- A robot's turning column has a round base plate, 315 mm in radius, with a cable slot 84 mm wide that is open at the rim. This part closes the slot's outer end.
- A rubber cable grommet fills the slot from 225 to 275 mm from the turning axis. Nothing else keeps it from creeping outward.
- Round the slot's outer end the plate has a milled flat, 140 mm wide, from 268 mm outward.
- Two M6 threads, 11 mm deep, lie in the flat, 284 mm from the axis and 56 mm to each side of the slot's middle.
- The plate's underside is 25 mm below the flat.
- Spatter falls from above and from the side. The part comes off whenever a cable is changed.
- Yearly need: 400.

Two openings need closing, the top of the slot and its mouth in the rim, so I fold one strip of 2 mm steel into an angle. It is laser-cut, bent once and painted.

The flat leg is 128 mm wide, which spans the 84 mm slot and reaches both screws, and still fits the 140 mm flat. Its inner edge lies 275 mm from the axis, right against the grommet, and so keeps it in place.

The other leg hangs in front of the rim. Its inner face is at 318 mm, 3 mm clear of the plate's 315 mm radius, so the rim's as-cast surface needs no machining there. It ends 22 mm below the flat, 3 mm short of the plate's underside, and so catches on nothing underneath.

Two 6.6 mm holes take the M6 screws.

The part in FreeCAD (millimetres):

```python
"""Slot cover, drawn upside down: z = 0 is the face that ends up on top, and the leg for the rim points up. The origin lies on the column's turning axis, and the slot runs toward -X."""

import math
import FreeCAD as App
import Part
from FreeCAD import Vector

CLEARANCE = {3: 3.4, 4: 4.5, 5: 5.5, 6: 6.6, 8: 9, 10: 11, 12: 13.5, 16: 17.5, 20: 22}
screws = [(-284, -56), (-284, 56)]

thick = 2
long, wide = 41, 128
distance = 316  # from the turning axis to the start of the bend
high = 20  # flange, up from the bend
radius = 3  # free corners of the flange


def at(x, z):
    return Vector(x, -wide / 2, z)


def bend(r, degrees):
    """A point on the bend, which folds up by 90 degrees at an inner radius of one thickness."""
    a = math.radians(degrees)
    return at(-distance + r * math.cos(a), 2 * thick + r * math.sin(a))


outer, inner = 2 * thick, thick
end = long - distance
top = 2 * thick + high

# Side profile of the plate, bend and flange
profile = Part.Wire([
    Part.LineSegment(at(end, 0), bend(outer, 270)).toShape(),
    Part.Arc(bend(outer, 270), bend(outer, 225), bend(outer, 180)).toShape(),
    Part.LineSegment(bend(outer, 180), at(-distance - outer, top)).toShape(),
    Part.LineSegment(at(-distance - outer, top), at(-distance - inner, top)).toShape(),
    Part.LineSegment(at(-distance - inner, top), bend(inner, 180)).toShape(),
    Part.Arc(bend(inner, 180), bend(inner, 225), bend(inner, 270)).toShape(),
    Part.LineSegment(bend(inner, 270), at(end, thick)).toShape(),
    Part.LineSegment(at(end, thick), at(end, 0)).toShape(),
])
part = Part.Face(profile).extrude(Vector(0, wide, 0))

# Rounded corners at the top of the flange
corners = [
    e for e in part.Edges
    if abs(e.CenterOfMass.z - top) < 1e-3 and abs(abs(e.CenterOfMass.y) - wide / 2) < 1e-3
]
part = part.makeFillet(radius, corners)

# Screw holes
for x, y in screws:
    part = part.cut(Part.makeCylinder(CLEARANCE[6] / 2, thick + 2, Vector(x, y, -1)))

result = part
Part.show(result)
```
